- Level main member inside the hollow abdomen of an animatronic spider; the abdomen's light frame hangs on it.
- Datum: centre of the joint at its front end, x rearward. There it meets a 30 x 30 x 2 mm square tube that rises toward it at 32°; the joint is permanent.
- A 20 mm square upright stands on top at x = 28 and at x = 328 mm. At the same places an 8 mm rod meets each side, level with the centre.
- Loads: the abdomen's weight, about 175 N at x = 138, and a 150 N hand push down on the abdomen's rear end, at x = 586.
- It rocks 22 times a minute, in damp air.
- Quantity: 20 a year.

All the load ends at the front joint: 150 N × 0.586 m + 175 N × 0.138 m = 112 N m. A 30 x 30 x 2 mm tube, with a section modulus near 1,800 mm³, sees about 62 MPa. That is low on purpose, since the weld there is loaded at every stroke.

Using the neighbour's section lets the two tubes meet on a common mitre. Each is cut at half of 32°, so this one has a 16° cut at the front and a square one at the rear. The faces then match all round for the weld.

Flat faces suit the rest: the uprights stand on top and the rods butt on the sides without notching. The tube is 348 mm long, ending 10 mm behind the rear upright, which leaves room for its seam. Sawn S355 stock needs no other machining, but bare steel would rust in the damp air, so the frame is painted once it is welded.

CAD program (FreeCAD, mm):

```python
"""Spine. From the centre of the front joint, x runs rearward and y down."""

import math
import FreeCAD as App
import Part
from FreeCAD import Vector

THICK = 10
TUBE_WALL, TUBE_CORNER = 2, 4  # square tube
REAR_POST_X = -235
ROOT_Z = 300  # level of the leg roots and of the covers' seam
DECK_TOP = ROOT_Z + 4
BEAM = 30
STOOL_HIGH = 30
BACKBONE_Z = DECK_TOP + STOOL_HIGH + BEAM / 2
BACKBONE_TOP = BACKBONE_Z + BEAM / 2
SHELF_TOP = BACKBONE_TOP + THICK
ABDOMEN_Z = 600
BLOCK_AXIS = 28
WAIST_AXIS = (REAR_POST_X, SHELF_TOP + BLOCK_AXIS)
SPINE_RISE = 32
UPRIGHT = 20
# x, half, upper, lower, saddles
HOOPS = ((-580, 307, (570, 40), (340, 42), (0.06, 0.24, 0.36)), (-880, 279, (420, 55), (340, 35), (0.155, 0.24, 0.4)))


def sin(a):
    return math.sin(math.radians(a))


def cos(a):
    return math.cos(math.radians(a))


ELBOW = (WAIST_AXIS[0] - (ABDOMEN_Z - WAIST_AXIS[1]) * cos(SPINE_RISE) / sin(SPINE_RISE), ABDOMEN_Z)
SPINE_LONG = ELBOW[0] - HOOPS[1][0] + UPRIGHT
size = BEAM
length = SPINE_LONG
start = SPINE_RISE / 2
end = 0


def bar(width, corner):
    """Square bar along x with rounded corners, overlong at both ends."""
    box = Part.makeBox(length + 2 * size, width, width, Vector(-size, -width / 2, -width / 2))
    return box.makeFillet(corner, [e for e in box.Edges if e.BoundBox.XLength > size])


tube = bar(size, TUBE_CORNER).cut(bar(size - 2 * TUBE_WALL, TUBE_CORNER - TUBE_WALL))

# the length between the two mitres, seen from the side
start_run = size * sin(start) / cos(start)
end_run = size * sin(end) / cos(end)
side = Part.makePolygon([
    Vector(-start_run, -size, -size),
    Vector(length - end_run, -size, -size),
    Vector(length + end_run, size, -size),
    Vector(start_run, size, -size),
    Vector(-start_run, -size, -size),
])
tube = tube.common(Part.Face(side).extrude(Vector(0, 0, 2 * size)))

result = tube
Part.show(result)
```
